Two M2 screws stand up from a rocking disc, 8.2 mm apart, and each carries the ball of a pushrod. Held only at the bottom, they would bend. The part wanted here joins their upper ends.
- Datum: midway between the screws, on top of the balls' collars.
- The screws come from below and reach 12 mm above the datum; nothing limits the height.
- A jammed leg can load one ball with 180 N sideways, half of which reaches this part.
- The screws must not shake loose as the disc rocks, and there is no room for tools between the rods.
- 20 a year.

This small plate can be both support and nut. In acetal, 1.7 mm pilot holes let the M2 screws form their own thread, and the tight plastic thread locks them. No separate nuts are needed, and the screws are driven from below.

It is 4 mm thick, which gives ten turns of an M2 thread. Half the jam load, 90 N, presses on 2 × 4 mm of plastic, or 11 MPa.

The outline is 17 × 7 mm with 1.5 mm corners, routed from sheet. It leaves 2.65 mm beside each pilot and more at the ends, so forming the thread doesn't split the edge. Tumbling afterwards takes off the burrs.

CAD program (CadQuery, mm):

```python
"""Crank cap."""

import cadquery as cq

CRANK_X = 4.1
CRANK_L = 17
CRANK_W = 7
CRANK_CORNER = 1.5
CRANK_CAP_T = 4
CRANK_PILOT = 1.7  # the crank screws form their own thread in the cap, which locks them
thickness = CRANK_CAP_T
hole = CRANK_PILOT

result = (
    cq.Workplane("XY")
    .rect(CRANK_L, CRANK_W)
    .extrude(thickness)
    .edges("|Z")
    .fillet(CRANK_CORNER)
    .faces(">Z")
    .workplane(origin=(0, 0, thickness))
    .pushPoints([(-CRANK_X, 0), (CRANK_X, 0)])
    .hole(hole)
)
```
